- Turns the tether of an underwater vehicle from a nearly level run to straight down, under a floating drone.
- The tether is 4 mm thick, with an aramid braid and a data pair. It should bend no tighter than ten times its diameter.
- Datum: the axle, a fixed stainless shoulder screw of 6 mm. The tether must leave plumb 40 mm ahead of it, after 97 degrees of wrap.
- The wheel runs in a pocket 11 mm wide and 88 mm across.
- Tether pull: 49 N with the vehicle lifted into air, up to 167 N with the winch stalled.
- Sea water and sand, no grease; the tether is at times slack.
- Ten a year.

The plumb line 40 mm ahead of the axle sets the tether's radius, and that is just the ten diameters it needs. The groove's root is therefore 76 mm across.

Acetal turns on stainless steel in water without grease, and is kind to the tether's jacket. Ten wheels a year are simply turned from bar.

The groove is 5 mm wide with a round bottom, so the 4 mm tether lies free and isn't pinched. It is 5 mm deep: the rim, at 86 mm, stands a millimetre above the tether and helps to keep a slack one in, and clears the pocket by 1 mm all round. The wheel is 10 mm wide, with 0.5 mm to each side of the pocket.

At stall the axle bears 2 x 167 x sin 48.5° = 250 N. Over 6 x 10 mm that is 4.2 MPa, so the plain bore of 6.1 mm needs no bush.

CAD program (build123d, mm):

```python
"""Sheave."""

import math
from build123d import *

TETHER_D = 4
SHEAVE_PITCH_R = 10 * TETHER_D
SHEAVE_D = 2 * SHEAVE_PITCH_R + 6
SHEAVE_W = 10
SHEAVE_BORE, SHEAVE_GROOVE, SHEAVE_ROOT_D = 6.1, 5, 2 * SHEAVE_PITCH_R - TETHER_D


def bar(a, b, width, mode=Mode.ADD):
    """A round-ended strip from a to b in the open sketch."""
    run = Vector(b) - Vector(a)
    with Locations((Vector(a) + Vector(b)) / 2):
        SlotCenterToCenter(run.length, width, rotation=math.degrees(math.atan2(run.Y, run.X)), mode=mode)


d = SHEAVE_D
root_d = SHEAVE_ROOT_D
bore_d = SHEAVE_BORE

with BuildPart() as p:
    with BuildSketch(Plane.XZ):
        with Locations((bore_d / 2, 0)):
            Rectangle((d - bore_d) / 2, SHEAVE_W, align=(Align.MIN, Align.CENTER))
        bar((root_d / 2 + SHEAVE_GROOVE / 2, 0), (d, 0), SHEAVE_GROOVE, Mode.SUBTRACT)
    revolve()

result = p.part
```
